- Closes the gap round a rising load disc in the top of a warehouse vehicle, so that no finger or dust gets in.
- Datum: the disc's underside, on its axis. The disc is 270 mm across.
- The cover's opening is 274 mm. A felt ring under the cover has a 269.4 mm bore. With the disc at its upper stop, the felt's lower side is 61 mm below the datum.
- The disc sinks 62 mm from working height to its lower stop.
- The lifting plate follows 69 mm below the datum.
- Under the felt lies a fixed plate, 5 mm thick, with a 274 mm hole on the same axis. With the disc at its upper stop, this plate's top is 64 mm below the datum.
- A 100 mm column carries the disc, with a 50 mm centring spigot and four M8 screws on a 46 mm square.
- Four M18 sensors pass through on a 230 mm circle.
- The disc bears 4900 N, up to 100 mm off its axis, and whatever lies between disc and column passes it on. The wall bears only the felt's rub and a knock by hand. 200 a year.

The opening must stay filled at every height, so the wall has to be as wide as the disc and longer than the stroke. I make a cup, mouth down, 270 mm outside and 64 deep. At the upper stop it still reaches 3 mm below the felt, and it ends 5 mm above the lifting plate. As it sinks, it passes through the fixed plate's hole with 2 mm of room all round.

The flat top lies between column and disc and is clamped by the disc's own screws, so the cup needs no fixings. A 50.5 mm centre hole fits over the spigot. Four 9 mm holes pass the screws and four of 19 the sensors.

The flat top also passes the disc's load to the column. Over the column's face, less the holes, 4900 N on 5600 mm² makes 0.9 MPa. At 100 mm off the axis it adds 490 N m, or about 6 MPa at the column's rim. The sheet yields at about 190 MPa.

Aluminium 5052-H32, 1.5 mm thick, spins well and resists a knock. Spinning needs only a mandrel, which suits 200 a year; a drawing die would not pay. It also gives a seamless wall for the felt to run on. The corner has an inside radius of 3 mm, and the mouth is trimmed square.

CAD program (OpenSCAD, mm):

```openscad
// Lift skirt.
// A spun cup, mouth down, clamped between the column and the disc; z = 0 is its top.

$fn = 96;
eps = 0.01;

CLEAR_8 = 9;
DISC_D = 270;
DISC_SCREWS = [[23, 23], [-23, 23], [-23, -23], [23, -23]];
// a skirt, flush with the disc's rim, fills the cover's opening over the whole stroke
CUP_T = 1.5;
CUP_R = 3;
CUP_H = 64;
SPIGOT_D = 50;
SENSOR_M = 18;
BEARER_Y = 115;
RACK_SENSORS = [for (k = [0:3]) BEARER_Y * [cos(180 + 90 * k), sin(180 + 90 * k)]];

// A rectangle between two corners, its upper right corner rounded.
module rounded(low, high, r) {
    hull() {
        polygon([low, [high.x, low.y], [low.x, high.y]]);
        translate([high.x - r, high.y - r]) circle(r, $fn = 48);
    }
}

// The section of the bent sheet, CUP_T thick with inside radius CUP_R.
module folded() {
    r = DISC_D / 2;
    bore_r = (SPIGOT_D + 0.5) / 2;
    difference() {
        rounded([bore_r, -CUP_H], [r, 0], CUP_R + CUP_T);
        rounded([bore_r - eps, -CUP_H - eps], [r - CUP_T, -CUP_T], CUP_R);
    }
}

module drill(points, d, depth) {
    for (p = points)
        translate([p.x, p.y, -depth - eps])
            cylinder(d = d, h = depth + 2 * eps);
}

module lift_skirt() {
    difference() {
        rotate_extrude($fn = 240) folded();
        drill(DISC_SCREWS, CLEAR_8, CUP_T);
        drill(RACK_SENSORS, SENSOR_M + 1, CUP_T);
    }
}

lift_skirt();
```
